A toy camera's tilt drive has no end switches, so its last gear must turn the head and slip harmlessly when the head meets a stop. It sits on a 5.0 mm plastic spigot, pressed with 20 N between an 8 mm shoulder and a steel washer of 5.3 mm bore and 10 mm outside diameter, which lies loose under a coil spring of 6.4 mm mean diameter, and should slip at about 0.027 N m. The driving pinion, 12 teeth of module 0.5 with a profile shift of +0.3, lies 15.0 mm away and reaches 3.5 mm up from the shoulder, where a larger wheel begins; 50,000 gears are needed a year.

Centres of 15.0 mm and a 12-tooth pinion give 48 teeth, shifted by -0.3 to match. The gear is a plain disc because both its faces are friction faces: with a friction of 0.2, the shoulder holds at a mean radius of 3.3 mm, and the washer until it turns under its spring, at 3.2 mm. Together that is 20 N x 0.2 x (3.3 + 3.2) mm = 26 N mm, close to the slip torque asked for. The true value depends on the surfaces and must be measured.

Moulded acetal slides without grabbing and wears little. At 0.027 N m the tooth force is 0.027 / 0.012 = 2.3 N, so a thickness of 2.5 mm is ample, and it stays below the larger wheel that begins at 3.5 mm.

The 5.2 mm bore turns freely on the spigot, so only the spring sets the torque. A 0.3 mm chamfer on the shoulder's side, which goes on first, guides the gear onto the spigot.

CAD program (build123d, mm):

```python
"""Clutch gear."""

import math
from build123d import *

LEAD_IN = 0.3
PLAY = 0.2  # between mouldings
SIDES = (-1, 1)  # the two flanks of a tooth
MODULE = 0.5
SHIFT = 0.3
BACKLASH = 0.06  # off each tooth
WHEEL_T = 2.5
SPIGOT_D = 5
CLUTCH_TEETH = 48


def polar(r, degrees, centre=(0, 0)):
    return centre[0] + r * math.cos(math.radians(degrees)), centre[1] + r * math.sin(math.radians(degrees))


def lead_in(x, y, z, d, way, size=LEAD_IN):
    """The chamfer at a hole's mouth, in a face that looks up (way 1) or down (-1)."""
    return Solid.make_cone(d / 2 + size, d / 2 - 0.1, size + 0.1, Plane((x, y, z), z_dir=(0, 0, -way)))


def teeth(module, count, shift=0.0):
    """An involute gear's outline, 20 degrees, with a tooth on +x."""
    pressure, pitch = math.radians(20), module * count / 2
    base, root, tip = pitch * math.cos(pressure), pitch - module * (1.25 - shift), pitch + module * (1 + shift)
    thick = module * (math.pi / 2 + 2 * shift * math.tan(pressure)) - BACKLASH
    involute = lambda a: math.tan(a) - a
    half = lambda r: math.degrees(thick / 2 / pitch + involute(pressure) - involute(math.acos(min(base / r, 1))))
    start, edges = max(base, root), []
    for k in range(count):
        at = lambda r, way, k=k: Vector(*polar(r, k * 360 / count + way * half(r)))
        flanks = [Edge.make_three_point_arc(at(start, w), at((start + tip) / 2, w), at(tip, w)) for w in SIDES]
        feet = [Edge.make_line(at(root, w), at(start, w)) for w in SIDES if start > root]
        edges += [*flanks, *feet, Edge.make_line(at(tip, -1), at(tip, 1)), Edge.make_line(at(root, 1), at(root, -1, k + 1))]
    return Face(Wire(edges))


with BuildPart() as gear:
    extrude(teeth(MODULE, CLUTCH_TEETH, -SHIFT), WHEEL_T, dir=(0, 0, 1))
    Hole((SPIGOT_D + PLAY) / 2)
    add(lead_in(0, 0, 0, SPIGOT_D + PLAY, -1), mode=Mode.SUBTRACT)

result = gear.part
```
